A dial caliper's rotating bezel has to be locked by one finger screw, M2.5, that points at the dial's centre. We need the small piece between screw and bezel.

Take the screw's axis as height 0 and the bezel's side, 19.0 mm from the dial's centre, as depth 0, inward positive.
- The bezel's side can be pressed from height 2.65 up to 7.8.
- The screw runs into a lug, 6 mm wide, from depth 0.6 to 6.6, reaching down to height -2.9.
- The slider's hard steel side is at depth 6.75, from height 0 down to -5.6, and can take a push.
- The screw's collar is 4.2 mm across and pushes inward with up to 100 N.

The bezel is soft aluminium and must turn freely when the screw is eased. Sweaty hands, 30,000 a year.

The screw passes below the bezel, so a plain washer would only tip. I use an L-shaped shoe that bears at both ends: its top on the bezel, and its foot, passing under the lug, on the slider's side. The two contacts are each centred about 3.5 mm from the screw, so they share its 100 N equally.

The strip is 0.6 mm thick and 5.5 mm wide, with a 2.7 mm hole for the screw. That hole is the weak section: 50 N x 3.5 mm on 2.8 x 0.6² / 6 = 0.168 mm³ gives about 1,040 MPa. Soft steel would fold, so it is 420 stainless hardened to 45 HRC, which also resists sweat.

The foot is 6.75 mm long, to meet the slider, and leaves 0.3 mm under the lug. The bend has a 0.9 mm inner radius and is made before hardening. Tumbling takes the burrs off, so the edge doesn't cut into the aluminium.

The part in CadQuery (millimetres):

```python
"""Bezel clamp. A shoe about the lock screw's axis: its top bears on the bezel, and its foot passes under the lug to bear on the slider."""

import cadquery as cq

SLIDER_W = 24.5
SIDE = SLIDER_W / 2
BEZEL_D = 38
SHOE_T, SHOE_W, SHOE_TOP, SHOE_LOW, SHOE_R, SHOE_HOLE, SHOE_FOOT = 0.6, 5.5, 4.4, -3.2, 0.9, 2.7, BEZEL_D / 2 - SIDE

low = SHOE_LOW - SHOE_T
shoe = (
    cq.Workplane("YZ")
    .polyline([(0, SHOE_TOP), (-SHOE_T, SHOE_TOP), (-SHOE_T, low), (SHOE_FOOT, low), (SHOE_FOOT, SHOE_LOW), (0, SHOE_LOW)])
    .close()
    .extrude(SHOE_W / 2, both=True)
    .edges(cq.selectors.NearestToPointSelector((0, 0, SHOE_LOW)))
    .fillet(SHOE_R)
    .edges(cq.selectors.NearestToPointSelector((0, -SHOE_T, low)))
    .fillet(SHOE_R + SHOE_T)
    .cut(cq.Workplane("XZ").circle(SHOE_HOLE / 2).extrude(2 * SHOE_T, both=True))
)

result = shoe
```
